Paint cans are loaded upside down into a holder that tips out of a robot's spray tool. Design that holder. Measure from the can's axis and the floor.

- Cans are 65 mm across, with bodies of 157 to 300 mm, standing from height 107. They go in and out from above, and the shortest must leave something to grip.
- The surrounding channel is 72 mm wide, its front wall 36 mm ahead, with 45° corners and an open rear. Below height 199 its front and corners are cut away.
- M4 pivot screws pass through both sides, 7 mm ahead at height 89, into a seat block fitted to the holder's foot.
- A 5 mm catch pin enters from the right, 30 mm behind the axis at height 224.
- A solenoid housing bolts to the front, 35 mm ahead: M3 threads at ±8.5, heights 147 and 172.
- A lever 16 mm wide passes through the front and rises to height 92.
- Spraying loads the holder with 63 N downwards on the axis.

200 a year; paint and rain.

Can and channel leave 3.5 mm a side. Sheet of 1.5 mm in the channel's own octagonal shape uses it well: 67 mm inside, 70 outside, 1 mm free on either face. It is laser-cut 304 with six bends, and bare, since solvent would attack paint.

Two rear wings, 24 mm wide, leave a gap of 33 mm, so the can is visible but cannot fall out backwards. The top is at height 243. The shortest can reaches 264, which leaves 21 mm to grip.

On the right the wing stops lower and the side wall runs straight back as an ear for the catch. Its hole is 5.3 mm wide and 1.6 mm taller than wide, to forgive height errors. The catch carries little: 63 N × 7 mm / 135 mm = 3 N.

A slot 19 mm wide, up to height 94, clears the lever. Small windows interrupt the bends beside the housing's screw holes, so that bending does not draw them. These screws have their heads inside, where the round can leaves 2.1 mm at the screw's axis but only 1.8 mm at the inner edge of the head's crown: button heads, 1.65 mm high, clear it by 0.2 mm, and cap heads would block it.

CAD program (FreeCAD, mm):

```python
"""Can cradle."""

import FreeCAD as App
import Part
from FreeCAD import Vector
from math import cos, pi, radians, sin, tan

CLEAR = {2.5: 2.9, 3: 3.4, 4: 4.5, 5: 5.5, 8: 8.2, 12: 12.2}
SHEET_T = 1.5
CAN_Z = 107
TOOL_FOOT = CAN_Z - 30
CRADLE_IN = 33.5
FACET = tan(radians(22.5))
CRADLE_Z = (TOOL_FOOT - 2, 243)
CRADLE_WING = 24
PIVOT_X = -7
PIVOT_Z = TOOL_FOOT + 12
CATCH_X = 30
CATCH_Z = 224
CATCH_HOLE = 5.3
EAR_H = 38
LEVER_Z = TOOL_FOOT
LEVER_W = 16
LEVER_H = 8
SOLENOID_Z = (TOOL_FOOT + 51, TOOL_FOOT + 101)
LEVER_TOP = LEVER_Z + LEVER_H / 2
LEVER_ROOM, LEVER_SLOT = LEVER_TOP + 13, LEVER_W + 3
HOUSING_Z = (TOOL_FOOT, SOLENOID_Z[1] + 4)
HOUSING_SCREWS = [(y, HOUSING_Z[1] - drop) for y in (-8.5, 8.5) for drop in (35, 10)]
RELIEF_WINDOW = (4, 10)  # in the cradle's bends, so that these do not draw the screw holes beside them
X, Y, Z = Vector(1, 0, 0), Vector(0, 1, 0), Vector(0, 0, 1)


def outline(points, place):
    """A face through its corners (u, v); a third number rounds that corner."""
    corners = [place.multVec(Vector(p[0], p[1], 0)) for p in points]
    bends = []
    for p, before, at, after in zip(points, corners[-1:] + corners, corners, corners[1:] + corners[:1]):
        if len(p) > 2:
            back, on = (before - at).normalize(), (after - at).normalize()
            angle = back.getAngle(on) / 2
            reach = p[2] / tan(angle)
            middle = at + (back + on).normalize() * (p[2] / sin(angle) - p[2])
            bends.append((at + back * reach, middle, at + on * reach))
        else:
            bends.append((at,))
    edges = []
    for last, bend in zip(bends[-1:] + bends, bends):
        edges.append(Part.LineSegment(last[-1], bend[0]).toShape())
        if len(bend) > 1:
            edges.append(Part.Arc(*bend).toShape())
    return Part.Face(Part.Wire(edges))


def mirrored(half):
    """The corners given, and back along their mirror image in v."""
    return half + [(p[0], -p[1], *p[2:]) for p in reversed(half)]


def folded(line, t, place):
    """The section of a bent sheet that lies to the left of line; each bend has one thickness of inside radius."""
    points = [Vector(p[0], p[1], 0) for p in line]
    ways = [(b - a).normalize() for a, b in zip(points, points[1:])]
    near, far = [], []
    for p, a, b in zip(points, ways[:1] + ways, ways + ways[-1:]):
        q, turn = p + Z.cross(a + b) * (t / (1 + a.dot(b))), a.cross(b).z
        radii = [(), ()] if abs(turn) < 1e-6 else [(2 * t,), (t,)] if turn > 0 else [(t,), (2 * t,)]
        near.append((p.x, p.y, *radii[0]))
        far.append((q.x, q.y, *radii[1]))
    return outline(near + far[::-1], place)


def slotted(start, end, width, place):
    a, b = [place.multVec(Vector(p[0], p[1], 0)) for p in (start, end)]
    along = (b - a).normalize() * (width / 2)
    across = place.Rotation.multVec(Z).cross(along)
    return Part.Face(Part.Wire([
        Part.LineSegment(a - across, b - across).toShape(),
        Part.Arc(b - across, b + along, b + across).toShape(),
        Part.LineSegment(b + across, a + across).toShape(),
        Part.Arc(a + across, a - along, a - across).toShape(),
    ]))


def level(z):
    return App.Placement(Vector(0, 0, z), App.Rotation())


def side(y):
    """The x-z plane at y; its normal is -y."""
    return App.Placement(Vector(0, y, 0), App.Rotation(X, 90))


def polar(r, angle, z=0):
    return Vector(r * cos(radians(angle)), r * sin(radians(angle)), z)


def holes(part, places, way, d, depth):
    return part.cut([Part.makeCylinder(d / 2, depth, at, way) for at in places])


def block(xs, ys, zs):
    return Part.makeBox(xs[1] - xs[0], ys[1] - ys[0], zs[1] - zs[0], Vector(xs[0], ys[0], zs[0]))


def round_corners(part, corners, r):
    """Rounds a sheet's corners, each given by a point half way through the sheet."""
    return part.makeFillet(r, [min(part.Edges, key=lambda edge: (edge.CenterOfMass - p).Length) for p in corners])


def facet(angle, r):
    """The upright plane at r from the can's axis that looks outward at that angle; v is the height."""
    return App.Placement(polar(r, angle), App.Rotation(Z, angle + 90) * App.Rotation(X, 90))


t, a, (low, high) = SHEET_T, CRADLE_IN, CRADLE_Z
wing = CRADLE_WING * cos(pi / 4)
half = [(a * FACET + wing, wing - a), (a * FACET, -a), (-a * FACET, -a), (-a, -a * FACET)]
ear = high - EAR_H

part = folded(mirrored(half), t, level(low)).extrude(Z * (high - low))
part = part.cut(block((a * FACET - 1, a + 2), (0, a + 2), (ear - 3, high)))
part = part.fuse(outline([(0, ear), (CATCH_X + 9, CATCH_Z - 10, 5), (CATCH_X + 9, CATCH_Z + 8, 5), (a * FACET + 4, high), (0, high)], side(a)).extrude(Y * t))
part = part.removeSplitter()

for angle, top, s in ((-45, high, 1), (45, ear - 3, -1)):
    edge = s * (CRADLE_WING - a * FACET)
    part = part.cut(outline([(edge - s * 10, top), (edge + s, top + 1), (edge + s, top - 33)], facet(angle, a - 1)).extrude(polar(t + 2, angle)))
    part = round_corners(part, [facet(angle, a + t / 2).multVec(Vector(u, v, 0)) for u, v in ((edge, low), (edge - s * 10, top))], 3)

for y, z in HOUSING_SCREWS:
    s = 1 if y < 0 else -1
    for angle, way in ((180, s), (180 + 45 * s, -s)):
        us = [way * (a * FACET + u) for u in (-RELIEF_WINDOW[0] / 2, 1)]
        window = outline([(u, z + v * RELIEF_WINDOW[1] / 2) for u, v in zip(us + us[::-1], (-1, -1, 1, 1))], facet(angle, a - 0.5))
        part = part.cut(window.extrude(polar(t + 1, angle)))

part = part.cut(block((-a - 2, 1 - a), (-LEVER_SLOT / 2, LEVER_SLOT / 2), (low, LEVER_ROOM)))
part = part.cut(slotted((CATCH_X, CATCH_Z - 0.8), (CATCH_X, CATCH_Z + 0.8), CATCH_HOLE, side(a)).extrude(Y * t))
part = holes(part, [Vector(PIVOT_X, -a - t, PIVOT_Z)], Y, CLEAR[4], 2 * (a + t))
part = holes(part, [Vector(-a, y, z) for y, z in HOUSING_SCREWS], Vector(-1, 0, 0), CLEAR[3], t)

result = part.removeSplitter()
Part.show(result)
```
